This part hangs a laser scanner below the deck of a mobile robot, so that it looks out through a slot in the covers. Measure from the deck's top face and its straight front edge. The scanner is 50 mm across, 70 high and weighs 130 g; its seat lies 82.5 mm below the top face and its axis 55 ahead of the edge, with four M3 threads on 18 by 24 (the 24 runs fore and aft). The deck offers two M4 threads, 16 apart and 9 behind the edge. For service, scanner and part must lift straight up together, through cover openings made of a 53 mm circle round the scanner and a 36 mm wide slot running back from it, to 40 behind the scanner's axis. The scanner's weight may tilt its beam by no more than 0.1 degrees. One goes into each of 200 robots a year, indoors.

A strip with two bends does the whole job: a floor under the scanner, a web up behind it, and a top flange that rests on the deck. Because it hangs from above, two screws release it and nothing underneath has to be reached.

The strip is 30 mm wide, which leaves 3 on each side in the 36 mm slot. The floor's front corners, rounded by 6, stay inside the round opening too. The web passes about 5 mm behind the scanner's case.

I use 3.04 mm mild steel, laser cut and bent. The scanner's 1.3 N acts about 32 mm ahead of the web, which tilts the beam by some 0.02 degrees, well inside the limit. Thinner sheet would also hold it, but this one shrugs off a knock during service. Plain clearance holes match the threads in scanner and deck. Powder coating keeps it dark behind the slot.

CAD program (build123d, mm):

```python
"""Scanner stand. With the front cover off and two screws out, it lifts out with the scanner through the cover openings.
Origin: on the ground, at the robot's axis; -y is ahead, z up. The deck's top face lies at z = 252.52, its front edge at y = -150."""

from build123d import *

SIDES = (-1, 1)
DOWN = (Align.CENTER, Align.CENTER, Align.MAX)
PLATE = 4.76
SHEET = 3.04
THIN = 1.9
BEND_R = {PLATE: 5, SHEET: 4, THIN: 2}  # inside radii
SHELL = 3
CLEAR = {2.2: 2.6, 2.9: 3.3, 3: 3.4, 4: 4.5, 5: 5.5, 6: 6.6, 8: 9, 10: 11}  # clearance holes
CHASSIS_Z = 132
CHASSIS_TOP = CHASSIS_Z + PLATE
RING_POST_L = 105
SCANNER_Y = -205
SCANNER_Z = 170
SCANNER_HOLES = (18, 24)
STAND_W, STAND_Y, STAND_END, STAND_SCREW = 30, -172, -133, (8, -141)  # it hangs from the deck's front edge
RING_TOP = CHASSIS_TOP + RING_POST_L + SHELL
DECK_Z = RING_TOP + SHELL
DECK_TOP = DECK_Z + PLATE


def both(points):
    """Points on the +x side, and their mirror images."""
    return [(s * p[0], *p[1:]) for p in points for s in SIDES]


def corners(w, h):
    return both([(w / 2, -h / 2), (w / 2, h / 2)])


def folded(plane, path, t, width, radius=None):
    """A bent strip: path gives the corners of one face in the plane, the metal lies to its left, half the width to each side."""
    points, radius = [Vector(*p) for p in path], radius or BEND_R[t]
    ways = [(b - a).normalized() for a, b in zip(points, points[1:])]
    lefts = [Vector(-w.Y, w.X) for w in (ways[0], *ways, ways[-1])]
    others = [p + (a + b) * (t / (1 + a.dot(b))) for p, a, b in zip(points, lefts, lefts[1:])]
    with BuildSketch() as profile:
        Polygon(*points, *others[::-1], align=None)
        for k in range(1, len(points) - 1):
            inner, outer = (others[k], points[k]) if ways[k - 1].cross(ways[k]).Z > 0 else (points[k], others[k])
            fillet(profile.vertices().sort_by_distance(inner)[0], radius)
            fillet(profile.vertices().sort_by_distance(outer)[0], radius + t)
    return prism(plane, profile.face(), -width / 2, width / 2)


def prism(plane, face, start, end):
    """A flat outline laid in the plane and drawn along its normal."""
    return Solid.extrude(plane.offset(start) * face, plane.z_dir * (end - start))


def holes(d, places, depth=None):
    """Holes at these places: through all, or flat ended along -z."""
    with Locations(*places):
        Cylinder(d / 2, depth or 4000, align=DOWN if depth else Align.CENTER, mode=Mode.SUBTRACT)


floor = SCANNER_Z - SHEET
with BuildPart() as stand:
    add(folded(Plane.YZ, [(SCANNER_Y - 19, floor), (STAND_Y, floor), (STAND_Y, DECK_TOP), (STAND_END, DECK_TOP)], SHEET, STAND_W))
    fillet(stand.edges().filter_by(Axis.Z).group_by(Axis.Y)[0], 6)
    holes(CLEAR[4], both([STAND_SCREW]))
    holes(CLEAR[3], [(x, SCANNER_Y + y) for x, y in corners(*SCANNER_HOLES)])

result = stand.part
```
